- Leads a flat five-core ribbon out of a steering servo's case, and keeps tugs and bends away from the solder joints inside.
- Ribbon: five cores of 0.8 mm side by side, 4 x 0.8 mm.
- Datum: outer face of the case's end wall, at the ribbon's mid-plane. The wall is 1.2 mm thick.
- Opening in the wall: 5.6 mm wide, from 1.4 mm below the mid-plane to 1.4 mm above. Its lower edge is a separate lid, fitted last, which can press upward.
- Behind the wall: room 8 mm wide and 2.4 mm deep, down to 2.7 mm below the mid-plane.
- Dust and wet grass outside, so the opening should be closed.
- The ribbon is bent sharply when the servo is installed.
- One for each servo, 100,000 a year.

It has to seal, bend and hold, which suits a soft moulding in TPU.

The neck between the collars is 3.3 mm high for a 2.8 mm opening, so the lid squeezes it by 0.5 mm and closes the gap against dust.

The ribbon is bonded into the slot, so a pull on the lead is taken by the inner collar, 7.6 x 4.4 mm. It overlaps the opening by 1 mm on each side and stays inside the room behind the wall. A smaller collar outside, 6.4 x 3.5 mm, stops the part from being pushed in.

The sleeve runs 4 mm beyond the outer collar and thins from 5.6 x 2.8 to 5.2 x 2.1 mm. It grows softer toward its tip, so the ribbon bends in a curve and not at an edge.

The slot is 4 x 0.8 mm at the tip, the ribbon's own size, and opens inward by half a degree a side. It is tightest where grit would enter, and the draft lets the mould's slide draw out.

The part in CadQuery (millimetres):

```python
"""Strain relief."""

import math

import cadquery as cq

LOWER_SEAM = 2.5
BLEND = 0.3
DRAFT = 0.5
SMALL_LEAD = 0.2
WALL = 1.2
CABLE_Z, CORE_D = 3.9, 0.8
CORE_COLOURS = ["#7a4a3a plastic", "#e3a81c plastic", "white plastic", "#d2352b plastic", "black plastic"]
WAYS = len(CORE_COLOURS)
COLLAR_SIZE, COLLAR_T, SLEEVE_ROOT, SLEEVE_TIP, SLEEVE_L, SLEEVE_R = (6.4, 3.5), 0.9, (5.6, 2.8), (5.2, 2.1), 4, 0.5
NECK_W, NECK_H, NECK_SQUEEZE = 5.6, 2 * (CABLE_Z - LOWER_SEAM), 0.5  # the bottom cover squeezes the neck in its notch
ANCHOR_SIZE = (7.6, 4.4)  # the inner collar, which takes a pull on the ribbon


def rounded_rect(width, height, radius):
    return cq.Sketch().rect(width, height).vertices().fillet(radius)


def ribbon_slot():
    """It is tightest at the sleeve's tip."""
    length = SLEEVE_L + WALL + 2 * COLLAR_T
    growth = length * math.tan(math.radians(DRAFT))
    wide = rounded_rect(WAYS * CORE_D + 2 * growth, CORE_D + 2 * growth, BLEND + growth)
    tight = rounded_rect(WAYS * CORE_D, CORE_D, BLEND)
    return (
        cq.Workplane("YZ", origin=(-WALL - COLLAR_T, 0, 0))
        .placeSketch(wide, tight.moved(cq.Location(cq.Vector(0, 0, length))))
        .loft(ruled=True)
    )


def make_strain_relief():
    """It points along +x from the outside of the end wall."""
    root = rounded_rect(*SLEEVE_ROOT, SLEEVE_R)
    tip = rounded_rect(*SLEEVE_TIP, SLEEVE_R)
    sleeve = (
        cq.Workplane("YZ", origin=(COLLAR_T, 0, 0))
        .placeSketch(root, tip.moved(cq.Location(cq.Vector(0, 0, SLEEVE_L))))
        .loft()
        .faces(">X")
        .edges()
        .fillet(SMALL_LEAD)
    )
    # a collar on each side of the wall
    for x, size in ((0, COLLAR_SIZE), (-WALL - COLLAR_T, ANCHOR_SIZE)):
        collar = (
            cq.Workplane("YZ", origin=(x, 0, 0))
            .placeSketch(rounded_rect(*size, SLEEVE_R))
            .extrude(COLLAR_T)
        )
        sleeve = sleeve.union(collar)
    neck = cq.Workplane("XY", origin=(-WALL, 0, 0)).box(
        WALL, NECK_W, NECK_H + NECK_SQUEEZE, centered=(False, True, True)
    )
    return sleeve.union(neck).cut(ribbon_slot())


result = make_strain_relief()
```
